Service staff reach a cabinet's mains wiring through an opening in its left side, and this panel closes it. From the cabinet's middle at floor level (y forward, z up), the opening runs from y −398 to 400 and z 132 to 655, in a side that spans y ±445 and z 80 to 720, and rises to 925 at a pedestal forward of y 92. Three hinges have their pin at y −414 and heights of 202, 394 and 586, each with two M4 screws at y −399, 15 mm above and below. A flush latch has a cup 38 × 84 centred at y 368, z 375, and two M4 screws 102 mm apart vertically. Rubber buffers, Ø10, bear on the side at y 422 and hold a 3 mm gap, and two stiffeners 700 mm long are welded inside; the lower one carries an M4 stud for the lead that earths the door. The panel swings 180°, indoors. Quantity: 30 per year.

A panel laid over the opening needs no close fit to a welded frame, so the door is a flat 2 mm DC01 blank, 849.5 × 565 mm, cut by laser. It overlaps the opening by 11.5 mm at the hinges, 40 mm at the front, 29 mm below and 13 mm above. The wide front overlap gives the buffers their seat. The rear edge stops at y −409.5, 4.5 mm short of the hinge pin.

No edge is folded: the two welded stiffeners keep the sheet flat. Its weight is about 0.85 × 0.565 × 0.002 × 7,850 = 7.5 kg.

The hinge screws need threads, and 2 mm holds under three turns of M4, so six Ø5.4 holes take clinch nuts pressed in from inside. The latch's window is 38.6 × 84.6 mm, 0.3 mm clear all round, with two Ø4.5 holes for screws driven from behind. The corners are rounded to 3 mm.

CAD program (FreeCAD, mm):

```python
"""Door. Its edges are deburred by hand before it is painted."""

import FreeCAD as App
import Part
from FreeCAD import Vector

WIDTH = 640
SKIN = 2
HALF_W = WIDTH / 2
DOOR_Y, DOOR_Z, DOOR_GAP = (-409.5, 440), (103, 668), 3
DOOR_FACE = -HALF_W - DOOR_GAP - SKIN
HINGE_Y = -414
HINGE_Z = (202, 394, 586)
HINGE_LEAF = 15
HINGE_PITCH = 30
LATCH_Y = 368
LATCH_Z = 375
LATCH_CUP = (38, 84)
LATCH_PITCH = 102
SHEET_HOLE = {3: 3.4, 4: 4.5, 5: 5.5, 6: 6.6, 8: 9, 2: 2.4, 2.5: 2.9}  # ISO 273 clearance holes
CLINCH = {3: (4.2, 6.3, 1.5), 4: (5.4, 7.9, 2), 5: (6.4, 8.7, 2)}


def block(x, y, z, r):
    """A box between limits. r rounds the edges along x."""
    box = Part.makeBox(x[1] - x[0], y[1] - y[0], z[1] - z[0], Vector(x[0], y[0], z[0]))
    edges = [e for e in box.Edges if abs(e.Vertexes[0].X - e.Vertexes[-1].X) > 1e-6]
    return box.makeFillet(r, edges)


def across(size):
    return -size / 2, size / 2


def holes(places, d, depth):
    """Holes that run along +x from each place."""
    return [Part.makeCylinder(d / 2, depth, at, Vector(1, 0, 0)) for at in places]


def hinge_screws(x, side):
    return [Vector(x, HINGE_Y + side * HINGE_LEAF, z + step) for z in HINGE_Z for step in across(HINGE_PITCH)]


def window(x, y, z, size, r, depth=SKIN):
    return block((x, x + depth), [y + v for v in across(size[0])], [z + v for v in across(size[1])], r)


def latch_screws(x):
    return [Vector(x, LATCH_Y, LATCH_Z + z) for z in across(LATCH_PITCH)]


door = block((DOOR_FACE, DOOR_FACE + SKIN), DOOR_Y, DOOR_Z, 3)
cuts = [window(DOOR_FACE, LATCH_Y, LATCH_Z, (LATCH_CUP[0] + 0.6, LATCH_CUP[1] + 0.6), 3)]
cuts += holes(latch_screws(DOOR_FACE), SHEET_HOLE[4], SKIN)
cuts += holes(hinge_screws(DOOR_FACE, 1), CLINCH[4][0], SKIN)

result = door.cut(cuts)
Part.show(result)
```
